At the front end of its stroke a tile cutter's carriage runs up against a cast post. Two soft stops, one on each side of the rail, take the knock.

- Each is glued to the flat front of a lug on the carriage. Measured from the rail's centre, the lug's face runs from 12.3 mm out to at least 21 mm, and from 2 to 21 mm below.
- The post's face opposite covers the lug only out to 16.5 mm from the centre, and only up to 10 mm below it.
- With lug and post 6 mm apart, the scoring wheel is still 2.7 mm clear of the fence. It must never touch it.
- Knocks at hand speed, once per cut, for 50,000 cuts.
- Grit, damp and frost.
- 40,000 a year.

A plain block of rubber is enough here, so it is cut from 6 mm EPDM sheet on a steel-rule die, with no mould to pay for. EPDM stays elastic in frost and stands damp.

The sheet's thickness sets where the carriage stops: first contact comes with 2.7 mm left between wheel and fence, and the rubber has to stop the carriage within that. Whether a hard push uses it up has to be tested.

The outline, 8.7 x 11 mm, takes the full width of the lug's lower edge and ends level with the post's top. The lug's face goes on above, but rubber there would meet nothing. About half of the outline meets the post; the rest adds area for the glue. Corners of 1.5 mm radius leave no sharp tip to peel. The block is symmetrical, so left and right are the same piece.

The model, in CadQuery:

```python
"""Buffer, laid flat: from the rail's centre x runs outward and y up; z runs from the glued face toward the post."""

import cadquery as cq

BUFFER_Y, BUFFER_Z, BUFFER_T, BUFFER_R = (12.3, 21), (-21, -10), 6, 1.5

result = (
    cq.Workplane("XY")
    .center(sum(BUFFER_Y) / 2, sum(BUFFER_Z) / 2)
    .rect(BUFFER_Y[1] - BUFFER_Y[0], BUFFER_Z[1] - BUFFER_Z[0])
    .extrude(BUFFER_T)
    .edges("|Z")
    .fillet(BUFFER_R)
)
```
